This part joins everything at one end of a push-along nut collector; we need 12,000 a year, two a machine. Datum: the drum axle, and the machine's centre plane.

Three 26.9 mm shafts end here: at the datum, 212 ahead and 45.5 up, and 270 ahead and 138 down. The last two butt at 254.5 from centre. An M6 rod runs through each, with a 25 mm washer outside. On the first two, the end pieces of the drum and the comb reach 236.8 from centre and run against this part.

A 27.06 mm handle tube rises rearwards at 58.4°, its axis passing 39 mm from the axle's, on the front side, and 256 from centre. It brings 58 Nm, and has a screw hole in its outer side 4 mm below its nearest point to the axle.

The basket's back leans forward 4.5° through a point 229.4 ahead and 44.1 up. Its hook has an 8.5 mm slot, closed 44 mm above that point, and a leg reaching 28 mm behind. The hook extends to 245 from centre, the basket's edge to 253. Basket and nuts weigh 230 N over two brackets. Parked, the machine leans on this part. Outdoor use.

The bracket takes bending from the handle and has many interfaces in one plane, so it is an injection moulding in PP-GF30: a 3 mm web with ribs on both faces, 38 mm wide overall. Cups and ribs are alike on both faces, so one moulding fits either end.

The shafts stand in 27.4 mm cups, and the two front ones butt on the web, which their rods clamp. The washers sit in the outer cups. The foot is rounded at 16 mm radius to rest on the ground.

A long handle bore would need a long core. Instead, five 10 mm half bands close it from alternate faces, so the two mould halves form it. Only the mouth is a full ring, made by a side core. Rails 16 mm wide tie the bands together. The 27.2 mm bore leaves 0.14 mm on the coated tube.

A 7.5 mm horn takes the basket's hook, with a 26 mm wide saddle behind it. Ahead of the front wall the bare web runs on as a fin, 1.5 mm outside the basket, and guides it sideways.

The part in FreeCAD (millimetres):

```python
"""Side bracket.

The origin is on the drum axle, in the middle of the web, 256 from the machine's centre plane.
x points rearwards, y up and z across the machine; "upper face" and "above the web" mean towards +z.
"""

from math import asin, atan2, cos, degrees, radians, sin, sqrt, tan

import FreeCAD as App
import Part
from FreeCAD import Vector

DRAFT = 0.7
RIB, WEB = 2.2, 3
BORE = 27.4  # of the cups, which slip over the ends of the 26.9 shafts
CUP_R = 16
M6_HOLE = 6.6
EJECTOR_D, EJECTOR_DEPTH = 8, 0.2  # round marks that the mould leaves on one face
BRACKET_W = 38
AXLE, COMB, FOOT = (0, 0), (-212, 45.5), (-270, -138)
TOP_ANGLE, CROWN_R = 159.3, 237
FOOT_ANGLE = degrees(atan2(FOOT[1], FOOT[0])) % 360
WINDOW_R0, WINDOW_R1, WINDOW_CORNER = 94, 196, 12
LEAN, WALL_AHEAD = 4.5, 17.5  # the front wall, on which the basket leans
ARM_RISE, ARM_BEND = 10, 36
HORN_W, HORN_TOP, SADDLE_W, SADDLE_FLOOR, SADDLE_CORNER = 7.5, 44, 26, 16.5, 8  # the basket hooks over the horn into the saddle
CELL_AF, CELL_WALL = 11.3, 1.8  # hexagon cells
TOP_CELLS, BOTTOM_CELLS = (84.5, 207), (84.5, 206.5, 244.5)
COLUMN_R, COLUMN_START, COLUMN_STEP, COLUMN_CELLS = 209, 174.5, 5.1, 5
AXLE_CELL = (-15.5, -23)
FIN_EJECTORS = [(-210, 80), (-234, 15), (-230, -25), (-227, -66), (-262, -57), (-241, -102)]
FAR = 400
WALL_H = (BRACKET_W - WEB) / 2
SPREAD = WALL_H * tan(radians(DRAFT))  # what the draft takes off a wall at its top


def at(x, y, angle=0.0):
    return App.Placement(Vector(x, y, 0), App.Rotation(Vector(0, 0, 1), angle))


BACK = at(*COMB, LEAN) * at(-WALL_AHEAD, 0)  # on the front wall, y up along it
HORN = BACK * at(HORN_W / 2, HORN_TOP - HORN_W / 2)
SADDLE = BACK * at(HORN_W + SADDLE_CORNER, SADDLE_FLOOR + SADDLE_CORNER)
HANDLE_ANGLE, HANDLE_AHEAD = 58.4, 39
SOCKET_FLOOR, BANDS, BAND_W, BAND_LIP, SHUT_OFF = -62.5, 5, 10, 9, 3
SOCKET_D, SOCKET_R, RAIL_W, MOUTH_DRAFT = 27.2, 17.2, 16, 0.5  # a push fit on the coated tube; a rail on each side ties the half bands together
SCREW_AT = -4
SCREW_PAD_D = 9
SCREW_PAD_Z = 17.5
SCREW_HOLE = 4.5
COLLAR_AT = SOCKET_FLOOR + BANDS * BAND_W
SOCKET = at(0, 0, HANDLE_ANGLE) * at(0, HANDLE_AHEAD)


def polar(r, angle):
    return Vector(r * cos(radians(angle)), r * sin(radians(angle)), 0)


def placed(shape, place):
    shape = shape.copy()
    shape.Placement = place * shape.Placement
    return shape


def outline(*steps):
    """A closed wire; each step is the end of a line or the (middle, end) of an arc."""
    ends = [step[1] if isinstance(step, tuple) else step for step in steps]
    edges = []
    for start, step, end in zip(ends[-1:] + ends[:-1], steps, ends):
        if isinstance(step, tuple):
            edges.append(Part.Arc(start, step[0], end).toShape())
        else:
            edges.append(Part.LineSegment(start, end).toShape())
    return Part.Wire(edges)


def rounded(corners, r):
    """The wire at a distance r around a convex, anticlockwise polygon."""
    up = Vector(0, 0, 1)
    steps = []
    for before, corner, after in zip(corners[-1:] + corners[:-1], corners, corners[1:] + corners[:1]):
        n0 = (corner - before).cross(up).normalize()
        n1 = (after - corner).cross(up).normalize()
        middle = (n0 + n1).normalize()
        steps += [corner + n0 * r, (corner + middle * r, corner + n1 * r)]
    return outline(*steps)


def drafted(low, high, z=WEB / 2):
    """The solid between the plan low, at height z, and the plan high, at the bracket's face."""
    return Part.makeLoft(
        [low.translated(Vector(0, 0, z)), high.translated(Vector(0, 0, BRACKET_W / 2))], True, True
    )


def wall(plan, size, *places):
    """Walls of that plan on the upper face of the web, thinning away from it."""
    solid = drafted(plan(size), plan(size - SPREAD))
    return [placed(solid, place) for place in places or (at(0, 0),)]


def pocket(plan, size, *places):
    """Rooms above the web, with that plan at the top, narrowing down to the web."""
    solid = drafted(plan(size - SPREAD), plan(size))
    return [placed(solid, place) for place in places or (at(0, 0),)]


def bracket_outline(r=CUP_R):
    return rounded([Vector(*AXLE), polar(CROWN_R, TOP_ANGLE), Vector(*FOOT)], r)


def bracket_window(clear=0.0):
    r0, r1, corner = WINDOW_R0 + WINDOW_CORNER, WINDOW_R1 - WINDOW_CORNER, WINDOW_CORNER + clear
    turn0, turn1 = degrees(asin(WINDOW_CORNER / r0)), degrees(asin(WINDOW_CORNER / r1))
    top0, top1 = TOP_ANGLE + turn0, TOP_ANGLE + turn1
    foot0, foot1 = FOOT_ANGLE - turn0, FOOT_ANGLE - turn1
    middle = (TOP_ANGLE + FOOT_ANGLE) / 2

    def on_corner(r, angle, towards):
        return polar(r, angle) + polar(corner, towards)

    return outline(
        (on_corner(r0, top0, (top0 + 180 + TOP_ANGLE + 270) / 2), on_corner(r0, top0, TOP_ANGLE - 90)),
        on_corner(r1, top1, TOP_ANGLE - 90),
        (on_corner(r1, top1, (TOP_ANGLE - 90 + top1) / 2), polar(r1 + corner, top1)),
        (polar(r1 + corner, middle), polar(r1 + corner, foot1)),
        (on_corner(r1, foot1, (foot1 + FOOT_ANGLE + 90) / 2), on_corner(r1, foot1, FOOT_ANGLE + 90)),
        on_corner(r0, foot0, FOOT_ANGLE + 90),
        (on_corner(r0, foot0, (FOOT_ANGLE + 90 + foot0 + 180) / 2), polar(r0 - corner, foot0)),
        (polar(r0 - corner, middle), polar(r0 - corner, top0)),
    )


def window_block(clear, clear_top):
    """The window's plan from the web up to the bracket's face, with its clearance at both ends."""
    return drafted(bracket_window(clear), bracket_window(clear_top))


def basket_bay(clear=0.0):
    """The plan left free for the basket, ahead of the front wall and above the arm."""
    arm, lean = radians(FOOT_ANGLE - 180), radians(LEAN)
    # centre of the bend between the wall and the arm
    along = COMB[0] * cos(lean) + COMB[1] * sin(lean) - WALL_AHEAD - ARM_BEND
    above = ARM_RISE + ARM_BEND
    x = (along * cos(arm) - above * sin(lean)) / cos(arm - lean)
    y = (along * sin(arm) + above * cos(lean)) / cos(arm - lean)
    bend = Vector(x, y, 0)
    return rounded([bend, bend + polar(FAR, 90 + LEAN), bend + polar(FAR, FOOT_ANGLE)], ARM_BEND + clear)


def saddle(clear=0.0):
    x, y = SADDLE_W - 2 * SADDLE_CORNER, FAR - 2 * SADDLE_CORNER
    return rounded([Vector(0, 0, 0), Vector(x, 0, 0), Vector(x, y, 0), Vector(0, y, 0)], SADDLE_CORNER + clear)


def horn(r):
    """The plan of the horn's round end, from the centre of its tip."""
    return outline(
        Vector(-r, -1.5 * HORN_W, 0),
        Vector(r, -1.5 * HORN_W, 0),
        Vector(r, 0, 0),
        (Vector(0, r, 0), Vector(-r, 0, 0)),
    )


def hexagon(r):
    """The plan of a cell, with its flats at r from the centre."""
    return outline(*[polar(r / cos(radians(30)), 60 * k) for k in range(6)])


def rectangle(length, width):
    """A centred rectangular plan, as a function of the clearance around it."""

    def plan(clear):
        x, y = length / 2 + clear, width / 2 + clear
        return outline(Vector(-x, -y, 0), Vector(x, -y, 0), Vector(x, y, 0), Vector(-x, y, 0))

    return plan


def bracket_ribs():
    """The bracket's rim, horn, saddle, cups and cells on the upper face of the web."""
    edge = CUP_R - RIB - CELL_AF / 2
    column = [at(0, 0, COLUMN_START + k * COLUMN_STEP) * at(COLUMN_R, 0) for k in range(COLUMN_CELLS)]
    cells = (
        [at(0, 0, TOP_ANGLE) * at(r, -edge) for r in TOP_CELLS]
        + [at(0, 0, FOOT_ANGLE) * at(r, edge) for r in BOTTOM_CELLS]
        + [SOCKET * at(*AXLE_CELL)]
        + column
    )
    centres = [Vector(x, y, WEB / 2) for x, y in (AXLE, COMB, FOOT)]
    cups = [Part.makeCone(CUP_R, CUP_R - SPREAD, WALL_H, centre) for centre in centres]
    bores = [Part.makeCone(BORE / 2, BORE / 2 + SPREAD, WALL_H, centre) for centre in centres]
    above_horn = placed(
        Part.makeBox(2 * HORN_W, FAR, 2 * BRACKET_W, Vector(-HORN_W, -HORN_W / 2, -BRACKET_W)), HORN
    )
    body = (
        wall(bracket_outline, CUP_R)[0]
        .cut(pocket(basket_bay, SPREAD))
        .cut(pocket(saddle, SPREAD, SADDLE))
        .cut(above_horn)
        .fuse(wall(horn, HORN_W / 2, HORN))
        .fuse(cups[2])
        # the top cell forms the saddle's corner
        .cut(pocket(rectangle(CELL_AF, CELL_AF), SPREAD, cells[1] * at(0, 0, -30.0) * at(CELL_AF + RIB, 0)))
    )
    pockets = (
        pocket(bracket_outline, CUP_R - RIB + SPREAD)[0]
        .cut(wall(basket_bay, RIB))
        .cut(wall(saddle, RIB, SADDLE))
        .cut(above_horn)
        .fuse(pocket(horn, HORN_W / 2 - RIB + SPREAD, HORN))
        .cut(window_block(RIB, RIB - SPREAD))
        .cut(cups)
        .cut(wall(hexagon, CELL_AF / 2 + CELL_WALL, *cells))
        .cut(wall(rectangle(50, CELL_WALL), 0, *column))
        .cut(wall(rectangle(CELL_WALL, 25), 0, *column[:-1]))
        .cut(wall(rectangle(25, CELL_WALL), 0, at(*COMB) * at(25 / 2, 0)))
    )
    rooms = [
        room
        for room in pockets.Solids
        if sum(face.Area for face in room.Faces if face.CenterOfMass.z < WEB / 2 + 0.001) > 15
    ]
    return (
        body.cut(window_block(0, SPREAD))
        .cut(rooms)
        .cut(bores)
        .cut(pocket(hexagon, CELL_AF / 2 + SPREAD, *cells))
    )


def socket_window(k):
    """The room under the k-th half band of the handle socket; it opens to the other side, where the mould's steel comes in."""
    side, lean = (-1) ** k, BRACKET_W / 2 * tan(radians(SHUT_OFF))
    start = SOCKET_FLOOR + k * BAND_W
    r, top, flare = SOCKET_D / 2, BRACKET_W / 2, tan(radians(DRAFT))
    inner, lip = r + BAND_LIP * flare, r + WEB / 2
    outer = lip + (top - BAND_LIP) * flare

    def point(y, z):
        return Vector(start - BAND_W, y, side * z)

    room = outline(
        (point(0, -r), point(r, 0)),
        point(inner, BAND_LIP),
        point(lip, BAND_LIP),
        point(outer, top),
        point(-outer, top),
        point(-lip, BAND_LIP),
        point(-inner, BAND_LIP),
        point(-r, 0),
    )
    band = outline(
        *[
            Vector(start + x, -BORE, side * z)
            for x, z in ((lean, -top), (BAND_W - lean, -top), (BAND_W + lean, top), (-lean, top))
        ]
    )
    room = Part.Face(room).extrude(Vector(3 * BAND_W, 0, 0))
    band = Part.Face(band).extrude(Vector(0, 2 * BORE, 0))
    return placed(room.common(band), SOCKET)


def socket_mouth():
    """The closed upper end of the handle socket, which a side core forms."""
    length = 110
    cone = Part.makeCone(
        SOCKET_D / 2,
        SOCKET_D / 2 + length * tan(radians(MOUTH_DRAFT)),
        length,
        Vector(COLLAR_AT - 1, 0, 0),
        Vector(1, 0, 0),
    )
    return placed(cone, SOCKET)


def handle_socket():
    """The upper half of the handle socket, a tube with a rail on each side, and its screw pad."""
    rail_z = RAIL_W / 2
    side = polar(SOCKET_R, 2 * DRAFT)  # where the rail leaves the tube
    rail_x = SOCKET_R - rail_z * tan(radians(DRAFT))
    tube_x = sqrt(SOCKET_R**2 - rail_z**2)

    def point(y, z):
        return Vector(SOCKET_FLOOR - 2 * WEB, y, z)

    profile = outline(
        (point(SOCKET_R, 0), point(side.x, side.y)),
        point(rail_x, rail_z),
        point(tube_x, rail_z),
        (point(0, SOCKET_R), point(-tube_x, rail_z)),
        point(-rail_x, rail_z),
        point(-side.x, side.y),
        (point(-SOCKET_R, 0), point(-side.x, -side.y)),
        point(-rail_x, -rail_z),
        point(-tube_x, -rail_z),
        (point(0, -SOCKET_R), point(tube_x, -rail_z)),
        point(rail_x, -rail_z),
        point(side.x, -side.y),
    )
    tube = Part.Face(profile).extrude(Vector(100, 0, 0))
    spread = BRACKET_W / 2 * tan(radians(DRAFT))
    plan = rectangle(100, 3 * CUP_R)
    block = placed(drafted(plan(0), plan(-spread), 0), at(SOCKET_FLOOR - WEB + 100 / 2, 0))
    r = CUP_R - RIB / 2
    pad = Part.makeCone(SCREW_PAD_D / 2, SCREW_PAD_D / 2 - SCREW_PAD_Z * tan(radians(DRAFT)), SCREW_PAD_Z)
    return (
        placed(tube.common(block), SOCKET)
        .common(drafted(bracket_outline(r), bracket_outline(r - spread), 0))
        .fuse(placed(pad, SOCKET * at(SCREW_AT, 0)))
    )


half = bracket_ribs().fuse(handle_socket())
web = Part.Face(bracket_outline()).extrude(Vector(0, 0, WEB))
web = web.cut(Part.Face(bracket_window()).extrude(Vector(0, 0, WEB))).translated(Vector(0, 0, -WEB / 2))
marks = [
    Part.makeCylinder(EJECTOR_D / 2, EJECTOR_DEPTH, Vector(x, y, WEB / 2 - EJECTOR_DEPTH)) for x, y in FIN_EJECTORS
]
bracket = web.cut(marks).fuse(half).fuse(half.mirror(Vector(0, 0, 0), Vector(0, 0, 1)))
for room in (socket_mouth(), *map(socket_window, range(BANDS))):
    bracket = bracket.cut(room)

screw = (SOCKET * at(SCREW_AT, 0)).Base
holes = [Part.makeCylinder(M6_HOLE / 2, BRACKET_W, Vector(x, y, -BRACKET_W / 2)) for x, y in (AXLE, COMB, FOOT)]
holes.append(Part.makeCylinder(SCREW_HOLE / 2, BRACKET_W, Vector(screw.x, screw.y, -BRACKET_W / 2)))

result = bracket.cut(holes).removeSplitter()
Part.show(result)
```
